This rail closes one side of a welded cabinet frame and supports the edge of a heavy measuring plate, with up to 500 N at mid-length. It fits between front and rear rails whose facing sides are 614 mm apart; measured from mid-length, minus to the left as seen from outside, and from its top face, it takes M6 plate screws from above at -150, 0 and 150 mm, and M6 side-panel screws from outside at -250, 0 and 250 mm, 19 mm down. On one side of the cabinet a box carrying a screen arm also hangs on it, by two M5 threads in the box at -298 and -72 mm, 15 mm down, which together pull outward with up to 250 N; both sides use the same rail, 40 a year, indoors.

A closed section gives bending strength and flat faces for screws on two sides, so I saw it from 30 x 30 x 3 mm S235 tube, 614 mm long, and weld it in.

A 3 mm wall is thin for an M6 thread, so six countersunk 9 mm holes take rivet nuts. At mid-length one nut enters from above and one from the side. Each reaches 13 mm in, and the 19 mm screw height lets them miss each other.

With 500 N there, the moment is 500 x 614 / 4 = 77 N m. With both holes taken out the section modulus is about 1,860 mm³, so the stress is 41 MPa.

The box screws go in from inside the cabinet. A 10 mm hole in the inner wall passes head and key, and a 5.5 mm hole in the outer wall seats the screw. The pull therefore goes straight into the 3 mm wall.

The model, in CadQuery:

```python
"""Top side rail. It lies along x about the tube's middle, so its top face is at z = 15; its outer side faces -y."""

import cadquery as cq

TUBE, TUBE_WALL, TUBE_R = 30, 3, 5  # welded frame
CORNER = 322  # middle of the frame's tubes
INSIDE = CORNER - TUBE / 2
CAB_TOP = 826
TOP_RAIL = CAB_TOP - TUBE / 2
RIVET_NUT_D = 9
RIVET_NUT_HEAD = 11.6
TOP_SCREW = 807
SIDE_TOP_SCREWS = (-250, 0, 250)
BOX_SCREW_Y = (-298, -72)
PLATE_ROW = (-CORNER, -150, 0, 150, CORNER)
CLEAR = {3: 3.4, 4: 4.5, 5: 5.5, 6: 6.6}

UNDER_TOP = TOP_SCREW - TOP_RAIL

TOP = cq.Workplane("XY", origin=(0, 0, TUBE / 2))
OUTER = cq.Workplane("XZ", origin=(0, -TUBE / 2, 0))
INNER = cq.Workplane("ZX", origin=(0, TUBE / 2, 0))


def tube(length, width=TUBE, r=TUBE_R):
    bore = (
        cq.Workplane("XY")
        .box(length, TUBE - 2 * TUBE_WALL, width - 2 * TUBE_WALL)
        .edges("|X")
        .fillet(r - TUBE_WALL)
    )
    return cq.Workplane("XY").box(length, TUBE, width).edges("|X").fillet(r).cut(bore)


def nut_holes(p, plane, points):
    return (
        p.copyWorkplane(plane)
        .pushPoints(points)
        .cskHole(RIVET_NUT_D, RIVET_NUT_HEAD, 90, depth=TUBE_WALL)
    )


def inner_screw_holes(p, points, size):
    """Screw holes in the outer wall, and holes behind them that pass head and key."""
    return (
        p.copyWorkplane(INNER)
        .pushPoints([(z, x) for x, z in points])
        .hole(2 * size, TUBE_WALL)
        .copyWorkplane(OUTER)
        .pushPoints(points)
        .hole(CLEAR[size], TUBE_WALL)
    )


def make_top_side_rail():
    p = tube(2 * INSIDE)
    p = nut_holes(p, TOP, [(x, 0) for x in PLATE_ROW[1:-1]])
    p = nut_holes(p, OUTER, [(x, UNDER_TOP) for x in SIDE_TOP_SCREWS])
    return inner_screw_holes(p, [(y, 0) for y in BOX_SCREW_Y], 5)


result = make_top_side_rail()
```
